Please design the flange that fixes a cryopump's cold finger and vacuum housing to the drive case below. Datum: the case's top face, on the finger's axis.

Below: the case has a register 60 mm in diameter and 8 mm deep, to be sealed against helium with a 2 mm cord O-ring. Three valves open in its floor, centred 17.7, 19 and 22.5 mm from the axis, and must stay open. Four 5/16-18 threads lie on a 71 × 60 mm rectangle.

Above: a cold cylinder, 45 mm outside and 43 mm inside, is furnace brazed in. A neck tube, 76.1 mm outside and 72.1 mm inside, is welded on round it; the space between them is high vacuum. At overhaul the flange is lowered over a sliding seal that must enter the 43 mm bore unharmed.

Helium inside can reach 40 bar after a power cut. Yearly need: 300.

One piece meets high vacuum, a furnace braze and a TIG weld, so it is 304L, turned from both sides and then drilled.

At 40 bar the helium lifts it with 2,827 mm² × 4 MPa = 11.3 kN, or 2.8 kN per screw. The lip thickens the plate to 10 mm over the spigot, so the weakest ring is at the lip's edge. Averaged round it, the 7 mm plate sees 11.3 kN × 10.6 mm / (π × 71.8 × 7² / 6) = 65 MPa, under the steel's 170 MPa yield. A 5 mm plate would see 127 MPa, which leaves little for the peaks beside the four screws.

The spigot is 59.95 mm across and 6.5 mm long, which leaves 1.5 mm over the register's floor for gas from the valve ports. Its groove, 57 mm at the root, squeezes the O-ring by 25%. A 1.5 mm chamfer leads the sliding seal in.

The cylinder stands in a socket 12 mm deep with 0.05 mm of play for the braze. A 3 mm lip on top, 71.8 mm across, centres the neck. The plate is 114 mm across, and its 8.7 mm holes leave the screw heads clear of the neck.

The model, in OpenSCAD:

```openscad
// Neck flange.

$fn = 192;

PLAY = 0.05;  // on diameter, in the cylinder's socket and the register
EDGE = 0.5;
GLAND = [1.5, 2.65];  // 2 mm O-ring cord: depth and width of its room
NECK_BORE = 72.1;
LIP = 3;
BASE_D = 114;
BASE_T = 7;
SPIGOT_D = 60;
SPIGOT_H = 6.5;
BOLT_HOLE = 8.7;
BOLTS = [for (x = [-71 / 2, 71 / 2], y = [-60 / 2, 60 / 2]) [x, y]];
BORE1 = 43;
CYLINDER1_D = 45;
CYLINDER1_SEAT = 2;
BORE1_CHAMFER = 1.5;

eps = 0.01;

module hole(d, z0, z1, at = [[0, 0]]) {
    for (p = at)
        translate([p[0], p[1], z0 - eps])
            cylinder(d = d, h = z1 - z0 + 2 * eps);
}

module body() {
    base_r = BASE_D / 2;
    neck_r = (NECK_BORE - 0.3) / 2;
    spigot_r = (SPIGOT_D - PLAY) / 2;
    bore_r = BORE1 / 2;
    seat_r = (CYLINDER1_D + PLAY) / 2;
    top = BASE_T + LIP;
    root_r = SPIGOT_D / 2 - GLAND[0];
    groove_z0 = -SPIGOT_H / 2 - GLAND[1] / 2;
    groove_z1 = -SPIGOT_H / 2 + GLAND[1] / 2;

    rotate_extrude()
        polygon([
            // spigot with its O-ring groove
            [bore_r + BORE1_CHAMFER, -SPIGOT_H],
            [spigot_r - EDGE, -SPIGOT_H],
            [spigot_r, -SPIGOT_H + EDGE],
            [spigot_r, groove_z0],
            [root_r, groove_z0],
            [root_r, groove_z1],
            [spigot_r, groove_z1],
            [spigot_r, 0],
            // base
            [base_r - EDGE, 0],
            [base_r, EDGE],
            [base_r, BASE_T - EDGE],
            [base_r - EDGE, BASE_T],
            // lip
            [neck_r, BASE_T],
            [neck_r, top],
            // cylinder socket and bore
            [seat_r + EDGE, top],
            [seat_r, top - EDGE],
            [seat_r, -CYLINDER1_SEAT],
            [bore_r, -CYLINDER1_SEAT],
            [bore_r, -SPIGOT_H + BORE1_CHAMFER]
        ]);
}

difference() {
    body();
    hole(BOLT_HOLE, 0, BASE_T, BOLTS);
}
```
